Please design the weather cover over the motor and electronics of a floating aerator. The farmer takes it off for service.

It sits on a round plate, 172 mm across; its top is z = 0 and its centre the datum. A soft O-ring lies in the plate with its crown on a 150.5 mm circle and needs a flat face above it. Outside it, three 6.5 mm spigots rise on a 162 mm circle. A 10 mm rubber washer on each presses the cover down with about 75 N, and the cover must be 1.5 mm thick there.

Inside are a motor, 41 mm across and 40 mm high, 8 mm off centre, with leads looping above it, a circuit board whose farthest corner is 62 mm from the centre at z = 9, and a socket's nut, 6 mm high, that reaches 69 mm from the centre.

Rain has to run off. IP65, full sun, 0 to 45 °C, 100 a year.

A hemisphere sheds rain and is stiff for its thickness. In ASA it stands the sun, and it is vacuum-formed over one polished plug, which suits 100 a year.

The socket's nut sets the least size: 69 mm out and 6 mm up is just over 69 mm from the centre. An inside radius of 71.2 mm clears it by about 2 mm and leaves up to 31 mm above the motor for its leads. The wall is 1.8 mm, so the outside radius is 73 mm.

The brim is 172 mm across, like the plate. The bend into it is tight, 1.5 mm outside, so that the underside is flat from a radius of 74.4 mm. The O-ring's crown at 75.25 mm lies 0.8 mm out on that flat.

The three holes are 6.8 mm. Round each, an 11 mm spot face takes the brim down to 1.5 mm, so the washers find the same thickness however the sheet has stretched.

The model, in build123d:

```python
"""Dome."""

import math
from build123d import *

DRIVE_TURN = -27  # degrees; here it only sets where the three holes start, at 57
PLATE_D = 172
POST_PCD = 162
POSTS = 3
POST_START = 30 - DRIVE_TURN
DOME_R, DOME_WALL = 73, 1.8
DOME_FILLET = 1.5  # tight, so that the formed brim is flat over the O-ring
BRIM_SEAT_D, BRIM_SEAT_T = 11, 1.5  # the brim is spot-faced to this thickness under each washer
SPIGOT_HOLE = 6.8
UP = (Align.CENTER, Align.CENTER, Align.MIN)


def turned(x, y, angle):
    a = math.radians(angle)
    return x * math.cos(a) - y * math.sin(a), x * math.sin(a) + y * math.cos(a)


def circle_of(pcd, count, start=0):
    return [turned(pcd / 2, 0, start + 360 * k / count) for k in range(count)]


POST_PLACES = circle_of(POST_PCD, POSTS, POST_START)


def rims(part, *levels):
    """The circular edges of a turned piece at these (diameter, height) pairs."""
    circles = part.edges().filter_by(GeomType.CIRCLE)
    return [e for e in circles for d, z in levels if abs(2 * e.radius - d) < 1e-4 and abs(e.arc_center.Z - z) < 1e-4]


def dome_body(radius, base, blend, brim_d, foot):
    """A sphere's cap on a disc that reaches from foot to base."""
    with BuildPart() as body:
        Sphere(radius)
        split(bisect_by=Plane.XY.offset(base))
        with Locations((0, 0, foot)):
            Cylinder(brim_d / 2, base - foot, align=UP)
        fillet(rims(body, (2 * math.sqrt(radius**2 - base**2), base)), blend)
    return body.part


def dome_room(brim_d=PLATE_D + 10):
    return dome_body(DOME_R - DOME_WALL, 0, DOME_FILLET + DOME_WALL, brim_d, -10)


outside, room = dome_body(DOME_R, DOME_WALL, DOME_FILLET, PLATE_D, -1), dome_room()
with BuildPart() as dome:
    add(outside)
    add(room, mode=Mode.SUBTRACT)
    with Locations(*[(x, y, DOME_WALL) for x, y in POST_PLACES]):
        CounterBoreHole(SPIGOT_HOLE / 2, BRIM_SEAT_D / 2, DOME_WALL - BRIM_SEAT_T)

result = dome.part
```
